Once a second, a plastic lever in a school model rocks through 14°. This part is its axle. Distances run rearwards from the face of the M3 nut it bears on.

- An M3 screw passes through it and clamps it with 170 N between that nut and a spacer of 6 mm outside diameter, whose face lies at 5.6 mm.
- The lever is 3 mm thick, 3.25 mm at most, with a hole reamed to 4.5 mm. It runs next to the spacer, with its front face at least 2 mm from the nut.
- The lever must swing freely however tight the screw is.
- A picture sits on the lever 99 mm from this axis. It may wobble sideways by 2.5 mm at most.
- The lever loads the axle with up to 2 N. It runs dry, indoors.
- Sixty are needed a year.

The clamp force must go through this part and never through the lever, so it is a solid sleeve, 5.6 mm long, with a journal longer than the lever is thick. At 3.4 mm the journal leaves 0.4 mm of end play, and 0.15 mm with the thickest sheet.

The journal is 4.45 mm in diameter. With 0.05 mm of play over 3 mm the lever can yaw about 1°, which is 1.7 mm at the picture. A flange of 7 mm, 2.2 mm thick, keeps the lever off the nut; the spacer holds it on the other side.

I choose free-cutting brass, which runs dry against plastic. It is turned with journal, shoulder and bore in one chucking, so they share an axis. The bore is 3.1 mm for the screw. The outer end edges are broken by 0.2 mm, and the smaller end face then presses on the spacer, which has a 3.2 mm bore, with 170 / 4.8 = 35 MPa, which brass takes easily.

The model, in OpenSCAD:

```openscad
// Pivot bush. Its origin is the flange's face that bears on the nut.

$fn = 96;

PANEL_T = 2;
PANEL_GAP = 20;  // between the model's front and rear panels; nut, bush and spacer fill it
LEVER_T = 3;
PIVOT_HOLE_D = 4.5;  // reamed H7
PIVOT_JOURNAL_D = PIVOT_HOLE_D - 0.05;  // it keeps the lever's yaw to about 1 degree
PIVOT_PLAY = 0.4;  // end play; 0.15 is left with the thickest sheet
PIVOT_JOURNAL_L = LEVER_T + PIVOT_PLAY;
PIVOT_FLANGE_D = 7;
SPACER_L = 12;
BUSH_BORE = 3.1;
EDGE_BREAK = 0.2;
NUT_H = 2.4;
REAR_Y = PANEL_T + PANEL_GAP;
SPACER_Y = REAR_Y - SPACER_L;
PIVOT_BUSH_Y = PANEL_T + NUT_H;
PIVOT_BUSH_L = SPACER_Y - PIVOT_BUSH_Y;

module bush() {
    flange_t = PIVOT_BUSH_L - PIVOT_JOURNAL_L;
    rotate_extrude()
        polygon([
            [BUSH_BORE / 2, 0],
            [PIVOT_FLANGE_D / 2 - EDGE_BREAK, 0],
            [PIVOT_FLANGE_D / 2, EDGE_BREAK],
            [PIVOT_FLANGE_D / 2, flange_t],
            [PIVOT_JOURNAL_D / 2, flange_t],
            [PIVOT_JOURNAL_D / 2, PIVOT_BUSH_L - EDGE_BREAK],
            [PIVOT_JOURNAL_D / 2 - EDGE_BREAK, PIVOT_BUSH_L],
            [BUSH_BORE / 2, PIVOT_BUSH_L],
        ]);
}

bush();
```
